- Job: carry a grab's pull from its pivot tube into the plates of a coupler adapter. Two ribs share 60 kN, so 30 kN each.
- Datum: tube axis, x to the rear, z up.
- The tube is 126 mm across.
- A front plate runs across the adapter and rises 12 degrees to the rear. The lower edge of its nose is at (102, 34). It is 30 mm thick there and 45 mm further back, where a 29 degree bevel has let its underside down.
- A cross plate has its front edge at x = 275, from z = 88 to 118.
- The coupler's bar passes above: stay below z = 118.
- 120 a year, for outdoor work.

A rib that only butted against the front plate would hang the load on one seam. This one straddles the plate: a slot 45.4 mm high, sloped at 12 degrees and shaped to the plate's bevel, leaves a finger above and one below. Both are about 15 mm high at the rear end, where the upper one meets the cross plate. The top stops at z = 116, under the bar.

At the front the rib wraps about 155 degrees of the tube, an arc of 170 mm. With a weld of throat 10 on both faces, 30 kN gives 30,000 / (2 × 170 × 10) = 9 MPa on average. But the pull runs through the tube's axis, 37 mm in front of the seam's centroid. This moment of 30,000 × 37 = 1.1 million N mm adds 12 MPa at the seam's ends, which makes 20 MPa in all at the upper one. The seam still has plenty in hand for side pulls.

It is 25 mm S355, laser-cut in one outline with tube seat and slot, so it locates itself on both neighbours and needs no machining.

The model, in FreeCAD:

```python
"""Rib, drawn flat: y here is the brief's z, and the thickness runs along z."""

import FreeCAD as App
import Part
from FreeCAD import Vector
from math import cos, radians, sin, tan


def polar(centre, radius, angle):
    return centre[0] + radius * cos(radians(angle)), centre[1] + radius * sin(radians(angle))


ADAPTER_TILT = 73  # adapter from level, on its stop
FORK_EAR_R = 62
TUBE_D = 126
PLATE_X = (275, 632)
PLATE_TOP = 118
PLATE_T = 30
FRONT_NOSE, FRONT_SLOPE, FRONT_STOP = 30, 12, 88
FRONT_T = 45  # behind its nose, where a bevel lies on the fork's ears
RIB_T = 25
RIB_CORNERS = (-22, 40), (20, -48), (62, -40), (PLATE_X[0], 40), (PLATE_X[0], PLATE_TOP - 2), (-26, 78)
FRONT_DROP, FRONT_BEVEL = FRONT_T - FRONT_NOSE, FRONT_SLOPE + 90 - ADAPTER_TILT
FRONT_EDGE = polar(polar((0, 0), FORK_EAR_R, ADAPTER_TILT), FRONT_STOP, ADAPTER_TILT - 90)
FRONT_REACH = (PLATE_X[0] - FRONT_EDGE[0], PLATE_TOP - PLATE_T - FRONT_EDGE[1])  # to the cross plate's lower corner
FRONT_LENGTH = FRONT_REACH[0] * cos(radians(FRONT_SLOPE)) + FRONT_REACH[1] * sin(radians(FRONT_SLOPE))


def contour(*nodes):
    """A closed outline, anticlockwise, over corners (x, y)."""
    points = [Vector(x, y, 0) for x, y in nodes]
    return Part.Face(Part.makePolygon(points + points[:1]))


low, high, end = -FRONT_DROP - 0.2, FRONT_NOSE + 0.2, 2 * FRONT_LENGTH
slot = contour((0, -0.2), (FRONT_DROP / tan(radians(FRONT_BEVEL)), low), (end, low), (end, high), (0, high))
slot = slot.extrude(Vector(0, 0, RIB_T))
slot.Placement = App.Placement(Vector(*FRONT_EDGE, 0), App.Rotation(Vector(0, 0, 1), FRONT_SLOPE))

part = contour(*RIB_CORNERS).extrude(Vector(0, 0, RIB_T))
part = part.cut(Part.makeCylinder(TUBE_D / 2, RIB_T))
part = part.cut(slot)

result = part.removeSplitter()
Part.show(result)
```
